- Connects an exhaust hose of 15 mm bore to a vacuum pump's oil box. It must come off with a spanner.
- Datum: the flat pad on the box's roof; the nozzle points straight up.
- Box: G3/4 thread, 14 mm deep from the pad. Round its mouth is a seat, Ø33 mm and 2 mm deep, with an O-ring of 26.5 × 2.5 mm.
- Room: 71 mm above the pad, up to the pump's height limit. The filler plug, Ø36 mm, is centred 80 mm away. The roof's rim stands about 4 mm above the pad, 21 mm from the nozzle's axis at the box's side and end.
- Gas: air and water vapour with oil mist, up to 33 m³/h, at up to 0.5 bar gauge.
- Load: the hose is pushed on by hand, with an estimated 40 N.
- Yearly quantity: 3,000.

Thread, spanner grip and hose tube come out of one mould in PA6-GF30, which stands warm oil mist and does not rust.

The hexagon is 35 mm across flats. That covers the Ø33 mm O-ring seat with 1 mm to spare all round, so the nozzle lands on the pad and the seat's depth sets the squeeze: 2 mm for a 2.5 mm cord, or 20%.

Made solid, the hexagon would be 12 mm thick around the gas way, and would sink and warp. It is therefore a shell, about 2.5 mm thick at its flats, on a 3.5 mm floor, with the tube standing free inside. The threaded shank is hollowed to 20 mm for the same reason.

The tube stands 40 mm high, 23 mm of it above the hexagon. There it grows from 14.8 mm near the tip to 15.2 mm, so a 15 mm hose starts easily and then tightens. That stretch of 0.2 mm on a smooth tube is too little to hold the hose: at 0.5 bar the gas pushes it off with about 9 N (0.05 N/mm² × 177 mm²), and oil mist would blow into the room. A barb would lock the core that forms the room between tube and hexagon, so the tube stays smooth and a stainless worm-drive hose clip, 9 mm wide, for hoses of 16 to 27 mm outside, is packed with each nozzle. It sits on the 22 mm of tube between hexagon and chamfer, and must be tightened before the pump runs. A pull of 68 N in its band, which a screwdriver gives easily, presses the hose on the tube with 1 N/mm² (68 N / (7.5 mm × 9 mm)). Over 424 mm² (π × 15 mm × 9 mm) that holds 42 N, even at an oily friction of 0.1, against the gas's 9 N. The tip is chamfered. The gas way narrows upward from 11.2 to 10.4 mm, which lets the core draw.

The part in CadQuery (millimetres):

```python
"""Nozzle. A worm-drive clip, 9 mm wide, clamps the hose on its tube above the hexagon."""

import math

import cadquery as cq

G3_4 = (26.44, 1.814, 24.5)
PORT_THREAD_L = 14
PLUG_T = 3.5
NOZZLE_D, NOZZLE_H, NOZZLE_AF, NOZZLE_HEX_H = 15, 40, 35, 17


def drafted(d, z0, z1, angle):
    """The disc of diameter d, set at z0 and drawn to z1, narrowing by the angle."""
    length = abs(z1 - z0)
    end_r = d / 2 - length * math.tan(math.radians(angle))
    return cq.Solid.makeCone(d / 2, end_r, length, cq.Vector(0, 0, z0), cq.Vector(0, 0, z1 - z0))


def turned(profile):
    """Revolves corners (diameter, z) about Z."""
    return (
        cq.Workplane("XZ")
        .polyline([(d / 2, z) for d, z in profile])
        .close()
        .revolve(360, (0, 0, 0), (0, 1, 0))
    )


d = G3_4[0]
hexagon = (
    cq.Sketch()
    .regularPolygon(NOZZLE_AF / 2 / math.cos(math.radians(30)), 6, angle=30)
    .vertices()
    .fillet(7)
)
nozzle = (
    cq.Workplane("XY")
    .placeSketch(hexagon)
    .extrude(NOZZLE_HEX_H, taper=0.7)
    .faces(">Z")
    .chamfer(1)
    .cut(drafted(NOZZLE_AF - 5, NOZZLE_HEX_H, PLUG_T, 1.5))
    .union(turned([
        (0, -PORT_THREAD_L),
        (d - 2, -PORT_THREAD_L),
        (d, 1 - PORT_THREAD_L),
        (d, 0),
        (NOZZLE_D + 0.5, 1),
        (NOZZLE_D - 0.2, NOZZLE_H - 1),
        (NOZZLE_D - 1.6, NOZZLE_H),
        (0, NOZZLE_H),
    ]))
    .cut(drafted(d - 6.5, -PORT_THREAD_L, 0, 1))
    .cut(drafted(NOZZLE_D - 3.8, 0, NOZZLE_H, 0.6))
)

result = nozzle
```
